- The last piece of a 10 kg robot arm: grippers bolt to it.
- Tool side: ISO 9409-1-31.5-4-M5, with a 40 mm pilot, a 20 H7 recess, M5 threads and a 5 H7 pin hole on a 31.5 mm circle. Its face stands 10 mm in front of the reducer's output face, which is the datum.
- Reducer side: output 54 mm across, eight M3 threads on a 47 mm circle. A locating pin with a 3 mm shank sits on that circle, midway between two screws.
- A fixed cap lies 2.5 mm behind the datum, out to 76 mm across. The heads of its eight screws stand 0.5 mm out of it, from 58.5 mm across outward. It bears a zero line, which at zero lies 45° clockwise from the locating pin, seen from the tool.
- The reducer's open middle, 18.9 mm across, must be closed against dirt.
- The drive turns the flange with up to 23 Nm.
- Users need to see the zero position.
- Tools are changed often, by many hands.
- 300 pieces a year.

Frequent tool changes wear threads, so I choose 42CrMo4 over aluminium. The piece is turned, then drilled, reamed and tapped on the mill.

The reducer's screws must be reachable from the front but stay out of the tool's face. They sit in a 58 mm collar behind the 40 mm pilot. Their 6.5 mm counterbores on the 47 mm circle start at radius 20.25, just clear of the pilot, and leave 3.5 mm under the heads. At 2 kN each, eight screws hold 8 × 2000 × 0.15 × 0.0235 = 56 Nm by friction, against 23.

A 2 mm rim reaches back over the output and centres the flange. It stays 0.5 mm off the cap, and the collar turns 0.25 mm inside the heads of the cap's screws. The 20 mm recess is 6 deep, so a 4 mm floor closes the reducer.

The circle has eight places: the pin hole and seven M5 threads, three more than the standard asks. With them a tool can also sit turned by 45°, but on three screws and without its pin, as its fourth hole then meets the pin hole. The threads are blind and 7 mm deep: if they ran through, a tool screw that reached in more than 10 mm would press on the reducer and strain the M3 screws. Their 4.2 mm holes end 8.6 mm down, which leaves 1.4 mm of steel, or 0.6 mm under the point of a 140° drill, and they need a bottoming tap. A screw that is too long jams at the end of its thread and still leaves the tool loose, so the users' manual must limit the reach to 7 mm. A milled line on the collar marks zero against the cap's line.

The model, in build123d:

```python
"""Tool flange."""

import math
from collections import namedtuple
from build123d import *

X, Y, Z = Vector(1, 0, 0), Vector(0, 1, 0), Vector(0, 0, 1)
WRIST = 80
Reducer = namedtuple("Reducer", "od flange pcd screws m body depth out_z low bore shaft out_d out_pcd out_screws out_m in_d in_pcd in_m back_pcd back_m")
REDUCER = {
    "A1": Reducer(147, 11, 132, 12, 5, 115, 32.5, 25, 39.5, 36, 44, 97, 72, 12, 6, 54, 45, 4, 100, 5),
    "A2": Reducer(147, 11, 132, 12, 5, 115, 32.5, 25, 35, 16, 44, 97, 72, 12, 6, 0, 0, 0, 100, 5),
    "A3": Reducer(115, 9, 102, 12, 4, 90, 27.5, 21, 33.5, 14, 24, 76, 57, 12, 5, 28, 21, 3, 0, 0),
    "A4": Reducer(95, 8, 84, 12, 3, 74, 25.5, 19, 31.5, 21, 26, 62, 46, 8, 4, 34, 27.5, 3, 60, 3),
    "A5": Reducer(84, 7, 74, 12, 3, 64, 6, 17, 12, 19, 24, 54, 40, 12, 3, 32, 25.5, 3, 0, 0),
    "A6": Reducer(74, 7, 64, 8, 3, 54, 16, 19, 17, 8, 18, 54, 47, 8, 3, 0, 0, 0, 45, 3),
}
Pin = namedtuple("Pin", "d length head")  # sets a part's angle on its reducer; the head sits in the reducer's output
OUTPUT_PIN = {**dict.fromkeys(("A1", "A2"), Pin(6, 16, 8)), "A4": Pin(4, 12, 6), **dict.fromkeys(("A3", "A5", "A6"), Pin(4, 9, 2.5))}
PILOT = 2  # depth of the recess that centres a link on a reducer's output
PITCH = {2.5: 0.45, 3: 0.5, 4: 0.7, 5: 0.8, 6: 1, 8: 1.25, 10: 1.5, 12: 1.5, 14: 1.5, 16: 1.5, 18: 1.5}  # fine from M12 on
CLEAR = {3: 3.4, 4: 4.5, 5: 5.5, 6: 6.6, 8: 9, 10: 11}
COUNTERBORE_M3 = 6.5  # DIN 974-1
PIN_SHANK = {3: 3, 4: 3, 6: 5, 8: 6}  # diamond locating pins, by their heads
A6_SEAT = 51
TOOL_PCD, TOOL_PILOT, TOOL_BORE, TOOL_BORE_DEPTH = 31.5, 40, 20, 6  # ISO 9409-1-31.5-4-M5, with three more threads
TOOL_COLLAR, TOOL_COLLAR_T = 58, 6.5
TOOL_THREAD = 7  # blind, so that no tool screw reaches the reducer


def on(way, point=(0, 0, 0), along=None):
    """The place at a point whose z looks the given way."""
    return Plane(Vector(point), x_dir=along or (Y if abs(way.X) > 0.99 else X), z_dir=way).location


def circle(pcd, count, start=0):
    return [(pcd / 2 * math.cos(a), pcd / 2 * math.sin(a)) for a in (math.radians(start + 360 * k / count) for k in range(count))]


def spots(place, points, z=0):
    return [place * Pos(u, v, z) for u, v in points]


def rod(place, d, z0, z1):
    return Solid.make_cylinder(d / 2, z1 - z0, Plane(place * Pos(0, 0, z0)))


def prism(place, sketch, z0, z1, draft=0, edge=0):
    with BuildPart() as solid:
        extrude(sketch, amount=z1 - z0, dir=Z, taper=draft)
        if edge:
            fillet(solid.edges().group_by(Axis.Z)[-1], edge)
    return solid.solid().moved(place * Pos(0, 0, z0))


def oblong(w, h, r, at=(0, 0)):
    with BuildSketch() as sketch:
        with Locations(at):
            RectangleRounded(w, h, r)
    return sketch.sketch


def profile(*points):
    """Half a section through a round piece: diameter, z."""
    with BuildSketch(Plane.XZ) as sketch:
        with BuildLine():
            Polyline(*[(d / 2, z) for d, z in points], close=True)
        make_face()
    return sketch.sketch


OUTPUT_GRIP = {"A1": 11, "A2": 8, "A3": 8.5, "A4": 10.5, "A5": 8, "A6": 3.5}  # metal under the output screws' heads
Cut = namedtuple("Cut", "kind note places d depth more over", defaults=(0, 0, None, 4))
LEAD_IN = 0.5


def cutters(cuts):
    """The metal that the cuts take away, one list for each cut."""
    for cut in cuts:
        d, depth, taken = cut.d, cut.depth, []
        for place in cut.places:
            if cut.kind == "face":
                taken.append(prism(place, cut.more or oblong(1400, 1400, 1), 0, cut.over + 20))
            elif cut.kind == "pocket":
                taken.append(prism(place, cut.more, -depth, cut.over))
            elif cut.kind == "outline":
                taken.append(prism(place, Face(oblong(1400, 1400, 1).wire(), [cut.more.wire()]), -depth, cut.over))
            elif cut.kind == "back":
                taken.append(rod(place, d, -depth - cut.over, -depth))
            elif cut.kind in ("seat", "mouth", "spigot", "groove") or (cut.kind, bool(cut.more)) in (("tap", False), ("drill", True), ("ream", True)):
                if cut.kind == "mouth":
                    outline = profile((0, -2 * LEAD_IN), (d - 2 * LEAD_IN, -2 * LEAD_IN), (d + 2 * LEAD_IN, 0), (d + 2 * LEAD_IN, 0.1), (0, 0.1))
                elif cut.kind == "groove":
                    outline = profile((d - cut.more, -depth), (d + cut.more, -depth), (d + cut.more, cut.over), (d - cut.more, cut.over))
                elif cut.kind in ("drill", "ream"):
                    outline = profile((0, -depth), (d, -depth), (d, (d - cut.more) / 2), (cut.more, 0), (cut.more, 0.1), (0, 0.1))
                elif cut.kind == "seat":
                    outline = profile((0, -depth), (d, -depth), (d, -LEAD_IN), (d + 2 * LEAD_IN, 0), (d + 2 * LEAD_IN, 0.1), (0, 0.1))
                elif cut.kind == "spigot":
                    outline = profile((d, -depth), (cut.more, -depth), (cut.more, cut.over), (d - 2 * LEAD_IN, cut.over), (d - 2 * LEAD_IN, 0), (d, -LEAD_IN))
                else:
                    core, run_out = round(d - PITCH[d], 1), 2 * PITCH[d]
                    outline = profile((0, -depth - run_out), (core, -depth - run_out), (core, -depth), (d, -depth), (d, 0.1), (0, 0.1))
                taken.append(Solid.revolve(outline.face(), 360, Axis.Z).moved(place))
            else:
                taken.append(rod(place, d, -depth - (3 * PITCH[d] if cut.kind == "tap" else 0), cut.over if cut.kind in ("bore", "line", "spot") else 0.1))
        yield taken


def output_screws(axis):
    return circle(REDUCER[axis].out_pcd, REDUCER[axis].out_screws)


FLIP = Rot(180, 0, 0)


def output_pin(axis):
    """Between two screws of the output face, with x pointing away from the pilot."""
    r = REDUCER[axis]
    return Rot(0, 0, 180 / r.out_screws) * Pos(r.out_pcd / 2, 0)


def output_pin_cut(axis, face):
    d, length, head = OUTPUT_PIN[axis]
    return Cut("ream", f"{axis} output pin", [face * output_pin(axis) * FLIP], PIN_SHANK[d], max(length - head, OUTPUT_GRIP[axis]) + 2.5)


Turned = namedtuple("Turned", "outside bore cuts", defaults=((), ()))
ZERO_MARK = 22.5  # between two screws


def zero_mark(place):
    return Cut("pocket", "A6 zero mark", [place], 1.5, 0.5, oblong(12, 1.8, 0.8))


def tool_flange():
    """Its floor shuts the reducer's bore; its own screws lie outside the tool's face."""
    r = REDUCER["A6"]
    face = WRIST - A6_SEAT - r.out_z
    top, holes, screws = on(Z, (0, 0, face)), circle(TOOL_PCD, 8), spots(Pos(), output_screws("A6"), TOOL_COLLAR_T)
    return Turned([(TOOL_COLLAR, -PILOT), (TOOL_COLLAR, TOOL_COLLAR_T - 1), (TOOL_COLLAR - 2, TOOL_COLLAR_T), (TOOL_PILOT, TOOL_COLLAR_T), (TOOL_PILOT, face - 0.4), (TOOL_PILOT - 0.8, face)],
                  cuts=[Cut("seat", "output pilot", [on(-Z, (0, 0, -PILOT))], r.out_d, PILOT), Cut("seat", "tool recess", [top], TOOL_BORE, TOOL_BORE_DEPTH),
                        Cut("drill", "output screws", screws, CLEAR[3], TOOL_COLLAR_T + 1), Cut("spot", "screw heads", screws, COUNTERBORE_M3, TOOL_COLLAR_T - OUTPUT_GRIP["A6"]),
                        Cut("tap", "tool threads", spots(top, holes[1:]), 5, TOOL_THREAD), Cut("ream", "tool pin", spots(top, holes[:1]), 5, face + 1),
                        output_pin_cut("A6", Pos()), zero_mark(Rot(0, 0, -ZERO_MARK) * Pos(TOOL_COLLAR / 2, 0, TOOL_COLLAR_T))])


shape = tool_flange()

low, high = shape.outside[0][1], shape.outside[-1][1]
with BuildPart() as piece:
    revolve(profile(*shape.outside, *(shape.bore[::-1] or [(0, high), (0, low)])), Axis.Z)
    for taken in cutters(shape.cuts):
        add(taken, mode=Mode.SUBTRACT)

result = piece.part
```
